- Needed: 300 a year, for the left front corner of a kitchen base cabinet 920 mm high.
- It closes the front edge of the cabinet's side and carries the ends of three rails. It also stands on the floor.
- Seen from the front it must show 50 mm, like the upright of the next cabinet, which stands against it.
- Behind it: the side, 20 mm thick, outer faces flush, full height.
- Against its inner edge, heights from the floor: bottom rail 95–135 mm, middle rail 768–790 mm, top rail 895–920 mm. All start flush with its front; the bottom rail is 22 mm thick from front to back.
- A drawer front and a door move past the inner edge with 3 mm gaps.
- The top rail brings up to 250 N at this end, shared with the side.

A planed pine strip, 920 x 50 x 22 mm with the grain upright, gives the visible width and matches the bottom rail's thickness.

Dowels locate it and glue holds it. Four 8 mm holes in the back face, 40 mm from the inner edge, meet the middle of the side's 20 mm edge. Four more in the inner edge take the rails: two for the bottom rail, so that it cannot twist, and one each for the others. They lie at mid-thickness with 7 mm of wood on either side. All are 12 mm deep, so the two sets never meet.

The inner edges stay square, because rounding them would leave small holes where the rails butt. The outer front edge is rounded to 3 mm, which softens the line against the next cabinet. A 1 mm chamfer at the back outer edge turns the glue seam with the side into a neat line and hides a slight step.

The part in FreeCAD (millimetres):

```python
"""Left stile, lying on its front: x runs up from the floor, the inner edge is at y = 0 and the back face at z = 0."""

import FreeCAD as App
import Part
from FreeCAD import Vector

HEIGHT = 920
BOARD = 20  # sides, bottom, back rail and fronts
FRAME = 22  # stiles, middle and bottom rails, and shelf
STILE_W = 50
TOP_RAIL_T = 25
BOTTOM_RAIL_H = 40
TOE = 95
STILE_R, SEAM = 3, 1  # the stile's outer edges: rounded in front, chamfered against the side
FRONT_H = 100
GAP = 2
TOP_GAP = 3  # above the drawer front, where the top rail sags with a loaded worktop
MIDDLE_TOP = HEIGHT - TOP_RAIL_T - TOP_GAP - FRONT_H - GAP
DOWEL_D = 8
FACE_BORE = 12
STILE_DOWELS = [HEIGHT / 2 + 270 * (k - 1.5) for k in range(4)]
RAIL_LEVELS = [HEIGHT - TOP_RAIL_T / 2, MIDDLE_TOP - FRAME / 2]
BOTTOM_RAIL_DOWELS = [BOARD / 2, BOTTOM_RAIL_H - BOARD / 2]
STILE_EDGE_DOWELS = [TOE + v for v in BOTTOM_RAIL_DOWELS] + RAIL_LEVELS


def edges_at(shape, middle):
    return [e for e in shape.Edges if e.CenterOfMass.distanceToPoint(middle) < 1e-4]


stile = Part.makeBox(HEIGHT, STILE_W, FRAME, Vector(0, -STILE_W, -FRAME))
stile = stile.makeFillet(STILE_R, edges_at(stile, Vector(HEIGHT / 2, -STILE_W, -FRAME)))
stile = stile.makeChamfer(SEAM, edges_at(stile, Vector(HEIGHT / 2, -STILE_W, 0)))

bores = [
    Part.makeCylinder(DOWEL_D / 2, FACE_BORE, Vector(x, BOARD / 2 - STILE_W, 0), Vector(0, 0, -1))
    for x in STILE_DOWELS
]
bores += [
    Part.makeCylinder(DOWEL_D / 2, FACE_BORE, Vector(x, 0, -FRAME / 2), Vector(0, -1, 0))
    for x in STILE_EDGE_DOWELS
]
stile = stile.cut(bores)

result = stile
Part.show(result)
```
